- Keeps a lithium cell electrically apart from two steel screws beneath it, in the open plastic holder of a classroom robot.
- Holder floor: 73 long and 16.4 wide, flat, with upright walls all round. Take its middle as datum.
- Screw heads: on the long centre line at ±18, their tops 0.05 below the floor. The screws touch the metal chassis.
- Cell: 18.4 diameter, 68 long, steel can in a thin plastic sleeve. It lies along the floor in a bay of 18.7 diameter and is pressed down lightly.
- It must lie in place by itself while a pupil puts in the cell.
- 3,000 a year.

If the cell's thin sleeve wears through on a screw's recess, its can meets the chassis. A sheet of polyester film prevents that: it insulates, resists scuffing and costs little.

The bay has 0.3 more diameter than the cell. Film of 0.25 uses most of that and still lets the cell drop in.

I cut it to 72.6 x 16, which is 0.2 short of the wall on every side. It then lies flat without buckling, yet cannot slide far enough to uncover a screw, so it needs no glue. The corners are rounded to 1.5. A plain outline like this comes from a steel-rule die in one stroke.

The part in CadQuery (millimetres):

```python
"""Holder liner."""

import cadquery as cq

HOLDER_L = 76
HOLDER_WALL = 1.5
HOLDER_FLOOR_W = 16.4
HOLDER_END = HOLDER_L / 2 - HOLDER_WALL
LINER = (2 * HOLDER_END - 0.4, HOLDER_FLOOR_W - 0.4, 0.25)  # insulating film between the screws' heads and the cell
PAD_R = 1.5


def pad(length, width, thickness):
    return (
        cq.Workplane("XY")
        .box(length, width, thickness, centered=(True, True, False))
        .edges("|Z")
        .fillet(PAD_R)
    )


result = pad(*LINER)
```
